The hub joins a large welding chuck to its turntable and is the journal for the ring that closes the jaws.

Heights are from its underside, angles about its axis.

- Below: an insulating disc 330 mm across, and a centring bush 100 mm across that stands 3.5 mm into the hub. Six M12 screws come up on a 115 mm radius, 15 degrees either side of 60, 180 and 300, and enter 17 mm.
- Around it: the closing ring, bore 280.1 mm, 20 mm thick, which must rest on the hub and turn freely under the chuck.
- Above: the chuck, with six M12 screws on the same radius, 25 degrees either side of 0, 120 and 240, entering 17.5 mm, and 12 mm dowels at 0 and 120.
- In the middle: a 45 mm brass spindle whose 90 mm flange lies on top, held by three M8 screws on a 34 mm radius at 40, 160 and 280.
- Load: 850 N m of tipping.
- 150 a year.

Everything here is round and shares one axis, so the hub is turned from a slice of S235 bar.

A flange 320 mm across and 13 mm high gives the ring a shelf, and stays 5 mm inside the insulating disc all round. Above it, the 280 mm journal is 21 mm high, so the 20 mm ring keeps 1 mm of play under the chuck. The total is 34 mm.

M12 threads are 21 mm deep from both faces, with drilled holes of 24.5 mm. Two such holes in line would meet, but the screws' angles differ by at least 20 degrees, which puts them 40 mm apart. Tipping loads the worst screw with 2 x 850 / (6 x 0.115) = 2.5 kN.

A recess of 100.06 x 4 mm takes the bush, the 45.1 mm bore the spindle. The dowel holes are reamed together with the chuck's.

CAD program (FreeCAD, mm):

```python
"""Chuck hub."""

import math
import FreeCAD as App
import Part
from FreeCAD import Vector


def polar(radius, angle, about=(0, 0)):
    return about[0] + radius * math.cos(math.radians(angle)), about[1] + radius * math.sin(math.radians(angle))


PITCH = {3: 0.5, 4: 0.7, 5: 0.8, 6: 1, 8: 1.25, 10: 1.5, 12: 1.75, 16: 2, 20: 2.5}  # ISO metric coarse
PILOT_PLAY = 0.06  # on the diameter of every spigot
LEAD_IN = 0.6
CHUCK_HUB = (320, 13)
CHUCK_JOURNAL = (280, 21)
CENTRING_BUSH, HUB_RECESS = (100, 70, 12), 4  # outside, bore, and its spigot's length in the table
JAW_ANGLES = (60, 180, 300)
CHUCK_BOLT_R = 115
CHUCK_BOLTS = [polar(CHUCK_BOLT_R, a + b) for a in (0, 120, 240) for b in (-25, 25)]
HUB_DOWELS = [polar(CHUCK_BOLT_R, a) for a in (0, 120)]
HUB_BOLTS = [polar(CHUCK_BOLT_R, a + b) for a in JAW_ANGLES for b in (-15, 15)]
COLLECTOR = (45, 178)
COLLECTOR_ANGLES = [a + 100 for a in JAW_ANGLES]
COLLECTOR_SCREW_R = 34
COLLECTOR_SCREWS = [polar(COLLECTOR_SCREW_R, a) for a in COLLECTOR_ANGLES]
UP, DOWN = Vector(0, 0, 1), Vector(0, 0, -1)


def sink(body, z, way, d, depth, points):
    """Round holes that start at height z and run that way."""
    return body.cut([Part.makeCylinder(d / 2, depth, Vector(x, y, z), way) for x, y in points])


def tap(body, z, way, m, depth, points):
    """Blind threads, drilled two pitches deeper."""
    body = sink(body, z, way, m, depth, points)
    return sink(body, z, way, tap_drill(m), depth + 2 * PITCH[m], points)


def tap_drill(m):
    return round(m - PITCH[m] + 0.01, 1)


def half_section(points):
    return Part.Face(Part.makePolygon([Vector(r, 0, z) for r, z in points + points[:1]]))


def broken(points, size=LEAD_IN):
    """A turned profile, listed anticlockwise, with its outer corners chamfered."""
    out = []
    for a, b, c in zip(points[-1:] + points, points, points[1:] + points[:1]):
        corner = Vector(b[0], b[1], 0)
        u, v = Vector(a[0], a[1], 0) - corner, Vector(c[0], c[1], 0) - corner
        u.normalize()
        v.normalize()
        if b[0] > 0 and v.cross(u).z > 0.9:
            out += [(b[0] + w.x * size, b[1] + w.y * size) for w in (u, v)]
        else:
            out.append(b)
    return out


CHUCK_HUB_H, HUB_RECESS_R = CHUCK_HUB[1] + CHUCK_JOURNAL[1], (CENTRING_BUSH[0] + PILOT_PLAY) / 2
CHUCK_HUB_PROFILE = broken([(COLLECTOR[0] / 2 + 0.05, HUB_RECESS), (HUB_RECESS_R, HUB_RECESS), (HUB_RECESS_R, 0), (CHUCK_HUB[0] / 2, 0), (CHUCK_HUB[0] / 2, CHUCK_HUB[1]),
                            (CHUCK_JOURNAL[0] / 2, CHUCK_HUB[1]), (CHUCK_JOURNAL[0] / 2, CHUCK_HUB_H), (COLLECTOR[0] / 2 + 0.05, CHUCK_HUB_H)], 1)

hub = half_section(CHUCK_HUB_PROFILE).revolve(Vector(0, 0, 0), Vector(0, 0, 1), 360)
hub = tap(hub, 0, UP, 12, 21, HUB_BOLTS)
hub = tap(hub, CHUCK_HUB_H, DOWN, 12, 21, CHUCK_BOLTS)
hub = sink(hub, CHUCK_HUB_H, DOWN, 11.98, CHUCK_HUB_H, HUB_DOWELS)
hub = tap(hub, CHUCK_HUB_H, DOWN, 8, 18, COLLECTOR_SCREWS)

result = hub
Part.show(result)
```
